We need a spacer that holds two flat hub plates 40 mm apart in a multirotor. An M4 screw enters it through each plate and squeezes it with about 3 kN.

Most of these posts also pass through the hollow arm roots, in 8.1 mm holes, and are bonded there. Each screw then carries part of the arm's bending as a side load: 155 N of thrust acts 0.837 m out, the plates' middles are 42 mm apart, and four posts share it. Two more posts carry a small antenna shelf above the hub. Use one design for all 30 in an aircraft, 6000 a year. They see damp air and some rain.

At 6000 a year, a plain round part cut from bar is the cheapest answer, so it is turned from 6061, tumbled and anodised.

The length is 40 mm, the gap between the plates. The diameter is 8 mm, which leaves 0.05 mm all round for adhesive in the root's 8.1 mm hole. Each end is tapped M4 for 10 mm, with 2 mm of wall outside the thread. The chamfer leaves an end face 7.4 mm across, and the squeeze of 3 kN on that ring of 30 mm² gives about 100 MPa.

The side load is 155 x 0.837 / 0.042 / 4 = 770 N at each screw, and eight millimetres of engaged thread hold the screw firmly against it. The two tapping holes leave about 16 mm solid in the middle. Both ends are alike, so the post cannot go in the wrong way round. A 0.3 mm chamfer helps it into the root.

The model, in FreeCAD:

```python
"""Post. Between the hub plates; those in a root are bonded in and take the screws' squeeze."""

import FreeCAD as App
import Part
from FreeCAD import Vector

PITCH = {2: 0.4, 2.5: 0.45, 3: 0.5, 4: 0.7, 5: 0.8, 8: 1.25}
ROOT_H = 40
POST_D = 8
POST_THREAD = 10
UP = Vector(0, 0, 1)
DOWN = Vector(0, 0, -1)


def drill(shape, points, along, d, depth):
    """Holes that start at the points."""
    return shape.cut([Part.makeCylinder(d / 2, depth, p, along) for p in points])


def tap(shape, points, along, size, depth):
    """Blind threads, with the tap drill's run-out under them."""
    shape = drill(shape, points, along, size, depth)
    return drill(shape, points, along, size - PITCH[size], depth + 2.5 * PITCH[size])


p = Part.makeCylinder(POST_D / 2, ROOT_H)
p = p.makeChamfer(0.3, [e for e in p.Edges if isinstance(e.Curve, Part.Circle)])
p = tap(p, [Vector(0, 0, 0)], UP, 4, POST_THREAD)
p = tap(p, [Vector(0, 0, ROOT_H)], DOWN, 4, POST_THREAD)

result = p
Part.show(result)
```
